A robot's first arm turns about a shoulder axis and carries the second arm at an elbow axis 350 mm ahead. Heights are from its underside.
- Shoulder output, from below, face at 63 mm: 135 mm across, six M14 on 96 mm. Its case is 190 mm across, on a 195 mm ring reaching 11 mm up.
- Elbow output, from above, face at 30 mm: 105 mm across, six M10 on 74 mm; case 145 mm.
- Screws lie on the arm's line and 30° beside it, front and rear. An 8 mm dowel stands 6 mm proud on each circle, 54° right of the line: forward at the shoulder, rearward at the elbow.
- Steel rings under the heads: 122 and 100 mm across. Flush lids: 205 and 170 mm, 2.5 mm thick.
- Stop post: 24 mm, 36 mm deep from height 65, 181.5 mm ahead; pushed with 1.8 kN. Its cap, 30 mm across, stands at height 65 too, and an M8 screw through the post reaches 17 mm into the arm below it.
- Torque 435 N m (elbow 235); 36 kg hangs 0.3 m past the elbow.
- Grease-tight; 500 a year. Each output has an O-ring in its face, outside the screws, and an M10 x 1 plug closes the arm at the middle of each.

Milled from solid, this arm would start as a 32 kg block. At 500 a year a gravity die is the better way, in A356, with the joint faces, bores and threads machined.

Each output is bolted to a 12 mm web. A shallow pilot centres it, and the dowel stands in a radial slot, 0.03 mm wider and 0.8 mm longer than itself, so it sets the angle without fighting the pilot. An O-ring seat round every screw hole keeps the grease in.

Between the joints runs a beam 66 mm high, open below so that the die's core can draw out, with 2° of draft. It has a 10 mm roof, a spine, a cross rib and a diamond of ribs. The spine and the cross rib meet at a 44 mm boss round the stop post's socket, so the blow goes into the ribs and not the roof alone.

The recess round the shoulder's case is 201 mm wide at its mouth and clears the 195 mm ring by more than 2 mm a side.

CAD program (build123d, mm):

```python
"""Inner arm."""

import functools
import math
from collections import namedtuple
from build123d import *

def ring(count, circle, start=0.0, centre=(0, 0)):
    """Evenly spaced places on a bolt circle."""
    turns = [math.radians(start + 360 * k / count) for k in range(count)]
    return [(centre[0] + circle / 2 * math.cos(a), centre[1] + circle / 2 * math.sin(a)) for a in turns]


def both_sides(*places):
    return [(side * x, y) for side in (1, -1) for x, y in places]


def lean(height, degrees):
    return height * math.tan(math.radians(degrees))


INNER_LEN = 350
INNER_Z, OUTER_Z = 279, 362  # undersides of the arms above the floor
PITCH = {2.5: 0.45, 3: 0.5, 4: 0.7, 5: 0.8, 6: 1, 8: 1.25, 10: 1.5, 14: 2}
CLEAR = {2.5: 2.9, 3: 3.4, 4: 4.5, 5: 5.5, 6: 6.6, 8: 9, 10: 11, 14: 15.5}
LEAD_IN = 0.5
DEEP = {"floor": 10, "shoulder case": 18, "elbow case": 12, "adapter": 13, "earth": 10, "flange": 10, "bracket": 8.5, "label": 6, "lid": 7, "post": 20,
        "underside": 10, "nut": 11, "leg": 10, "lift plate": 11, "housing": 12, "shaft end": 12, "plug": 10, "cover": 9}  # the blind threads, by what they hold
DRAFT = 0.6  # on the outer walls of castings and covers
CORE_DRAFT = 2
CORE_R, STOCK, CLAMPING_HOLE = 3, 2, 9  # in the castings' recesses; machining stock; the holes that hold them on the mill
LARGE_DOWEL = (8, 16)
DOWEL_SLOT, DOWEL_PROUD = (0.03, 0.8), 6  # a reducer's dowel stands in a radial slot, so much wider and longer than itself
SEAT_Z = 290
PLUG_THREAD = (10, 1)
MARK_D = 2
MARK_L = 9
MARK_DEPTH = 0.6
DRUM_R, DRUM_H, ELBOW_R, ELBOW_H, BEAM_H, BEAM_EDGE, DRUM_EDGE, BEAM_BLEND = 110, 97, 87.5, 80, 66, 15, 3, 3
ARM_WALL, ARM_ROOF, RIB, RIB_CROSS_Y = 9, 10, 6, 181.5
DRUM_ROOM, DRUM_DISH, ELBOW_ROOM, ELBOW_DISH, WEB_CAST, WEB_T, PILOT_DEPTH = 201, 184, 158, 148, 18, 12, 3
CLAMP_PLATE_W = 26
LID_D, LID_SCREWS, DISC_D, DISC_SCREWS, LID_T = 205, ring(4, 195), 170, ring(4, 159, 45), 2.5
ARM_CLAMPING = both_sides((78, 0), (61, INNER_LEN))
POST_D = 30
POST_SINK = 1
POST_CORE, POST_SOCKET, POST_BOSS = 24, 36, 44  # the post's steel core stands deep in a boss of the arm
Reducer = namedtuple("Reducer", "ratio flange pilot flange_t circle screw carrier length height out_circle out_screw crank")
SHOULDER_GEAR = Reducer(57, 190, 160, 24, 175, 8, 135, 76, 52, 96, 14, 31)
ELBOW_GEAR = Reducer(41, 145, 124, 20, 135, 6, 105, 65, 53, 74, 10, 24)
OUT_DOWEL_ANGLE = 36
OUT_ANGLES = (60, 90, 120, 240, 270, 300)
REBATE_PLAY = 0.5
CORD = 2
GROOVE = (2.7, 1.5)


def output_holes(gear):
    return [ring(1, gear.out_circle, a)[0] for a in OUT_ANGLES]


def output_dowel(gear):
    return ring(1, gear.out_circle, OUT_DOWEL_ANGLE)[0]


def screw_seal(gear):
    """Bore of the O-ring round an output screw."""
    return gear.out_screw + 2


SLOT_DEPTH = DOWEL_PROUD + 0.5
SHOULDER_FACE = SEAT_Z + SHOULDER_GEAR.height - INNER_Z  # the carriers' faces in the inner arm
ELBOW_FACE = OUTER_Z - ELBOW_GEAR.height - INNER_Z
FLIP = Rot(0, 180, 0)
SHOULDER_MARK = (DRUM_R + MARK_D / 2 - MARK_DEPTH, 0)
ELBOW_MARK = (ELBOW_R - lean(ELBOW_H, DRAFT) + MARK_D / 2 - MARK_DEPTH, INNER_LEN)
INNER_ARM_ENDS = [  # at each carrier's face, z toward the lid
    (Pos(0, 0, SHOULDER_FACE), SHOULDER_GEAR, LID_D, LID_SCREWS, DRUM_H - SHOULDER_FACE),
    (Pos(0, INNER_LEN, ELBOW_FACE) * Rot(180, 0, 0), ELBOW_GEAR, DISC_D, DISC_SCREWS, ELBOW_FACE)]
CUT = Mode.SUBTRACT


def half_section(profile):
    """Half the section of a round piece, from (diameter, z) corners."""
    with BuildSketch(Plane.XZ) as section:
        with BuildLine():
            Polyline([(d / 2, z) for d, z in profile], close=True)
        make_face()
    return section.sketch


class Turned(BasePartObject):
    """A round feature about z, from (diameter, z) corners."""

    def __init__(self, profile, mode=Mode.ADD):
        super().__init__(Solid.revolve(half_section(profile).face(), 360, Axis.Z), mode=mode)


class Round(Turned):
    """A boss or hole from z0 to z1; with draft it narrows toward z1."""

    def __init__(self, d, z0, z1, mode=Mode.ADD, draft=0.0):
        super().__init__([(0, z0), (d, z0), (d - 2 * lean(abs(z1 - z0), draft), z1), (0, z1)], mode)


class Cored(BasePartObject):
    """A cast recess from z0 to z1, with its draft and a radius round its floor."""

    def __init__(self, d, z0, z1, draft=CORE_DRAFT):
        core = Solid.revolve(half_section([(0, z0), (d, z0), (d - 2 * lean(abs(z1 - z0), draft), z1), (0, z1)]).face(), 360, Axis.Z)
        super().__init__(core.fillet(CORE_R, core.edges().filter_by(GeomType.CIRCLE).sort_by(SortBy.RADIUS)[:1]), mode=CUT)


class Bore(Turned):
    """A seat with its lead-in, sunk from z = 0."""

    def __init__(self, d, depth, lead=LEAD_IN, mode=CUT):
        super().__init__([(0, 0), (d + 2 * lead, 0), (d, -lead), (d, -depth), (0, -depth)], mode)


def drill_depth(d, depth):
    return depth + 3 * PITCH[d]


class Tapped(Turned):
    """A blind thread sunk from z = 0, with its tap drill's hole and point."""

    def __init__(self, d, depth):
        core, end = d - PITCH[d], drill_depth(d, depth)
        super().__init__([(0, 0), (d, 0), (d, -depth), (core, -depth), (core, -end), (0, -end - lean(core / 2, 31))], CUT)


class Prism(BasePartObject):
    """A sketch raised from z0 to z1; with draft it narrows toward z1."""

    def __init__(self, sketch, z0, z1, mode=Mode.ADD, draft=0.0):
        solids = [Solid.extrude(face, (0, 0, abs(z1 - z0))) for face in sketch.faces()]
        if draft:
            solids = [solid.draft(solid.faces().filter_by(Plane.XY, reverse=True), Plane.XY, draft) for solid in solids]
        if z1 < z0:
            solids = [solid.mirror(Plane.XY) for solid in solids]
        super().__init__(Compound([solid.moved(Pos(0, 0, z0)) for solid in solids]), mode=mode)


def at(places, z=0.0):
    return Locations(*[(x, y, z) for x, y in places])


def slot(length, width, centre=(0, 0), angle=0):
    with BuildSketch() as sketch:
        with Locations(centre):
            SlotOverall(length, width, rotation=angle)
    return sketch.sketch


def dowel_slot(d, place):
    """It points at the joint's axis: its flanks clock the reducer, and the pilot alone centres it."""
    return slot(d + DOWEL_SLOT[1], d + DOWEL_SLOT[0], place, math.degrees(math.atan2(place[1], place[0])))


def top_edges(part):
    return part.faces().sort_by(Axis.Z)[-1].outer_wire().edges()


def beam_plan(inset):
    """The beam between the drum's and the elbow's tangent points."""
    sin = (DRUM_R - ELBOW_R) / INNER_LEN
    cos = math.sqrt(1 - sin**2)
    half = [((DRUM_R - inset) / cos, 0), ((ELBOW_R - inset) / cos, INNER_LEN)]
    with BuildSketch() as sketch:
        with BuildLine():
            Polyline(half + [(-x, y) for x, y in reversed(half)], close=True)
        make_face()
    return sketch.sketch


def rib_pockets():
    """The pockets under the beam: a spine, a cross rib and a diamond of four, round the boss of the elbow's stop."""
    side, rear, front = DRUM_R - ARM_WALL - 10, DRUM_R - 1, INNER_LEN - ELBOW_R + 1
    with BuildSketch() as sketch:
        add(beam_plan(ARM_WALL))
        Circle(DRUM_R, mode=CUT)
        with Locations((0, INNER_LEN)):
            Circle(ELBOW_R, mode=CUT)
        with Locations((0, RIB_CROSS_Y)):
            Rectangle(RIB, INNER_LEN, mode=CUT)
            Rectangle(2 * DRUM_R, RIB, mode=CUT)
            Circle(POST_BOSS / 2, mode=CUT)
        for x in (-side, side):
            for y in (rear, front):
                with Locations((x / 2, (y + RIB_CROSS_Y) / 2)):
                    Rectangle(math.hypot(x, RIB_CROSS_Y - y), RIB, rotation=math.degrees(math.atan2(RIB_CROSS_Y - y, x)), mode=CUT)
        fillet(sketch.vertices(), 4)
    return sketch.sketch


@functools.cache
def inner_arm_casting():
    with BuildPart() as beam:
        Prism(beam_plan(0.15), 0, BEAM_H, draft=DRAFT)
        fillet(top_edges(beam).sort_by(SortBy.LENGTH)[-2:], BEAM_EDGE)
    with BuildPart() as pockets:
        Prism(rib_pockets(), 0, BEAM_H - ARM_ROOF, draft=CORE_DRAFT)
        fillet(pockets.edges().group_by(Axis.Z)[-1], 1.5)
    with BuildPart() as casting:
        for r, height, y in ((DRUM_R, DRUM_H, 0), (ELBOW_R, ELBOW_H, INNER_LEN)):
            with Locations((0, y, 0)):
                Round(2 * r, 0, height, draft=DRAFT)
            fillet(casting.edges(Select.LAST).sort_by(Axis.Z)[-1], DRUM_EDGE)
        add(beam)
        fillet(casting.edges().filter_by(GeomType.CIRCLE).filter_by_position(Axis.Z, BEAM_H, BEAM_H), BEAM_BLEND)
        add(pockets, mode=CUT)
        with Locations((0, RIB_CROSS_Y, 0)):
            Cored(POST_CORE - 2 * STOCK, BEAM_H, BEAM_H - POST_SOCKET + STOCK)
        Cored(DRUM_ROOM, 0, SHOULDER_FACE - PILOT_DEPTH)
        Cored(DRUM_DISH, DRUM_H, SHOULDER_FACE + WEB_CAST)
        with Locations((0, INNER_LEN, 0)):
            Cored(ELBOW_ROOM, ELBOW_H, ELBOW_FACE + PILOT_DEPTH)
            Cored(ELBOW_DISH, 0, ELBOW_FACE - WEB_CAST)
    return casting.part


def plate_recess(gear):
    return gear.out_circle + CLAMP_PLATE_W + 2


with BuildPart() as arm:
    add(inner_arm_casting())
    # Each carrier has a pilot, a dowel's slot and six O-ring seats on one side of its web, and a clamp plate's recess and a lid's rebate on the other; the middle hole vents or drains the grease
    for place, gear, lid, screws, height in INNER_ARM_ENDS:
        with Locations(place):
            with Locations(Pos(0, 0, -PILOT_DEPTH) * FLIP):
                Bore(gear.carrier, PILOT_DEPTH)
            Round(plate_recess(gear), WEB_T, WEB_CAST, CUT)
            Round(lid + REBATE_PLAY, height - LID_T, height, CUT)
            Round(PLUG_THREAD[0], 0, WEB_T, CUT)
            with at(output_holes(gear)):
                Round(CLEAR[gear.out_screw], 0, WEB_T, CUT)
                Round(screw_seal(gear) + 2 * CORD, 0, GROOVE[1], CUT)
            Prism(dowel_slot(LARGE_DOWEL[0], output_dowel(gear)), 0, SLOT_DEPTH, CUT)
            with at(screws, height - LID_T):
                Tapped(3, DEEP["lid"])
    with Locations((0, RIB_CROSS_Y, BEAM_H - POST_SINK)):
        Round(POST_D + REBATE_PLAY, 0, POST_SINK, CUT)
        Bore(POST_CORE, POST_SOCKET)
        with Locations((0, 0, -POST_SOCKET)):
            Tapped(8, DEEP["post"])
    with at(ARM_CLAMPING):
        Round(CLAMPING_HOLE, 0, DRUM_H, CUT)
    with at([SHOULDER_MARK]):
        Round(MARK_D, 0, MARK_L, CUT)
    with at([ELBOW_MARK], ELBOW_H):
        Round(MARK_D, -MARK_L, 0, CUT)

result = arm.part
```
